One shaft runs across a tracked robot, swings a track arm at each side and carries the track sprockets on bearings. Distances are from the robot's middle plane.

- Drive gear hub: 0 to 104 mm on one side.
- Arm hubs: 139 to 246 mm on both sides. They turn in plain bushes at 140 to 160 mm, which carry the shaft.
- All hubs have the same internal spline: module 1, 38 teeth, 25° flanks, 37 mm bore.
- Ball bearings of 35 mm bore: 246 to 260 and 365 to 379 mm on both sides. The outer ones must be kept from sliding off, without being squeezed.
- Torque: 1,500 N m at the peak, possibly all into one arm.
- Side load: 2.9 kN at 355 mm, from weight and belt pull.
- Every hub and bearing is fitted from an end.
- Water and grit are sealed out at the hubs.
- Yearly need: 100.

Torque decides the middle of this shaft, and bearing fit decides its ends. I use tempered 42CrMo4 bar, 758.6 mm long.

One spline runs unbroken from 245 mm on one side to 245 on the other. It is hobbed in one pass, so both arms and the gear share the same tooth positions. Its outside is 40 mm and its root 35.5 mm. With the whole peak in one arm, the shear is 16 × 1,500,000 / (π × 35.5³) = 171 MPa. The side load bends the shaft most at the bushes: 2.9 kN × (355 − 150) mm = 595 N m, or 135 MPa at the root. Together they make √(135² + 3 × 171²) = 325 MPa, well within tempered steel, which yields at 650 MPa or more.

The ends are 35 mm, just under the spline's root, so hubs and bearings slide on from outside. They are ground to 34.98 mm for the bearings. The outer bearing puts about 315 N m into the shaft where the hub ends: 75 MPa.

Each end has an M10 thread, 22 mm deep, for a screw and washer. The shaft ends 0.3 mm beyond the outer bearing, so the washer seats on the shaft and leaves the bearing free.

CAD program (build123d, mm):

```python
"""Cross shaft."""

import math
from build123d import *

WHEEL_W = 80
FLANGE_T = 5
ARM_BELT_X = 230
MAIN_BELT_X = ARM_BELT_X + WHEEL_W + FLANGE_T
END_FLOAT = 0.3
SPROCKET_SEAT = 30
SHAFT_D = 35
SHAFT_END_X = MAIN_BELT_X + WHEEL_W - SPROCKET_SEAT + 14 + END_FLOAT  # the end washers seat on the shaft and leave the bearings unloaded
HUB_PLAY = 0.08
SHAFT_MODULE = 1
SHAFT_TEETH = 38
SHAFT_FLANK = 25
SHAFT_MAJOR = 40
PITCH = {3: 0.5, 4: 0.7, 5: 0.8, 6: 1, 8: 1.25, 10: 1.5, 12: 1.75, 16: 1.5, 25: 1.5}  # the last two are IEC 60423 gland threads
LEAD_IN = 0.5
SLIP = 0.02
CUT = Mode.SUBTRACT
UNDER = (Align.CENTER, Align.CENTER, Align.MAX)
FLIP = Rot(180, 0, 0)


def up(z, points=((0, 0),)):
    return [Pos(x, y, z) for x, y in points]


def down(z, points=((0, 0),)):
    return [Pos(x, y, z) * FLIP for x, y in points]


def lift(places, by):
    return [place * Pos(0, 0, by) for place in places]


def half_section(points):
    """The (r, z) outline of a turned piece, with a lead-in chamfer on each square outer corner."""
    points = [Vector(*p) for p in points]
    sense = math.copysign(1, sum(a.cross(b).Z for a, b in zip(points, points[1:] + points[:1])))
    outline = []
    for before, corner, after in zip(points[-1:] + points, points, points[1:] + points[:1]):
        a, b = corner - before, after - corner
        if corner.X > 0 and min(a.length, b.length) >= 3 * LEAD_IN and sense * a.normalized().cross(b.normalized()).Z > 0.99:
            outline += [corner - a.normalized() * LEAD_IN, corner + b.normalized() * LEAD_IN]
        else:
            outline.append(corner)
    with BuildSketch(Plane.XZ) as section:
        Polygon(*[(p.X, p.Y) for p in outline[:: int(sense)]], align=None)
    return section.sketch


def turn(*points):
    revolve(half_section(points), Axis.Z)


def steps(start, *lengths, bore=0):
    """A stepped round from z = start: each step is (diameter, z of its end)."""
    points = [(bore / 2, start)]
    for d, end in lengths:
        points += [(d / 2, points[-1][1]), (d / 2, end)]
    turn(*points, (bore / 2, points[-1][1]))


def drill(places, d, depth):
    with Locations(*places):
        Cylinder(d / 2, depth, align=UNDER, mode=CUT)


def tap(places, d, depth):
    """A blind thread; its core hole goes three pitches deeper and ends in the drill's point."""
    core, deep = round(d - PITCH[d], 1), depth + 3 * PITCH[d]
    drill(places, d, depth)
    drill(places, core, deep)
    with Locations(*lift(places, -deep)):
        Cone(0, core / 2, core / 2 * math.tan(math.radians(20)), align=UNDER, mode=CUT)


def tip_d(module, teeth, shift):
    return module * (teeth + 2 + 2 * shift)


def involute_teeth(module, teeth, z0, z1, shift=0, pressure=20, backlash=None, tip=None, mode=Mode.ADD):
    """Straight teeth along z with the root fillet that a hob leaves, one of them toward +x; tip is a diameter, where it differs from a gear's."""
    r, pressure, dedendum = module * teeth / 2, math.radians(pressure), module * (1.25 - shift)
    base, tip, root, slope = r * math.cos(pressure), (tip or tip_d(module, teeth, shift)) / 2, r - dedendum, math.tan(pressure)
    thickness = module * (math.pi / 2 + 2 * shift * slope) - (module / 20 if backlash is None else backlash)
    involute = lambda a: math.tan(a) - a
    nose, foot = 0.2 * module, []  # the hob's tip radius, and the radii and half angles of the fillet
    for lean in ((math.pi / 2 - pressure) * f for f in (0, 0.35, 0.65, 0.85, 1)):
        rolled = (dedendum - nose) * math.tan(lean)
        x, y = root + nose * (1 - math.cos(lean)), rolled + nose * math.sin(lean)
        foot.append((math.hypot(x, y), (thickness / 2 + (dedendum - nose) * slope + nose / math.cos(pressure) + rolled) / r - math.atan2(y, x)))
    flank = foot[-1:] + [(q, thickness / 2 / r + involute(pressure) - involute(math.acos(base / q))) for q in (foot[-1][0] + (tip - foot[-1][0]) * f for f in (0.12, 0.35, 0.65, 1))]
    spots = lambda points, k, side: [Vector(*polar(q, k * 360 / teeth + side * math.degrees(half)), z0) for q, half in points]
    side, outline = (foot + flank[1:])[:: 1 if module > 2 else 2], []  # arcs through these points, fewer on a fine tooth
    for k in range(teeth):
        outline += spots(side, k, -1) + spots(side[-1:], k, 0) + spots(side[::-1], k, 1) + spots(side[:1], k + 0.5, 0)
    edges = [Edge.make_three_point_arc(outline[n - 2], outline[n - 1], outline[n]) for n in range(0, len(outline), 2)]
    add(Solid.extrude(Face(Wire(edges)), (0, 0, z1 - z0)), mode=mode)


def shaft_spline(z0, z1):
    """The hob's flanks are steeper than the standard's 30 degrees, and deeper"""
    involute_teeth(SHAFT_MODULE, SHAFT_TEETH, z0, z1, pressure=SHAFT_FLANK, backlash=HUB_PLAY, tip=SHAFT_MAJOR)


HUB_END_X = ARM_BELT_X + SPROCKET_SEAT - 14
SPLINE_END_X = HUB_END_X - 1

with BuildPart() as p:
    steps(-SHAFT_END_X, (SHAFT_D - SLIP, SHAFT_END_X))
    shaft_spline(-SPLINE_END_X, SPLINE_END_X)
    tap(up(SHAFT_END_X) + down(-SHAFT_END_X), 10, 22)

result = p.part
```
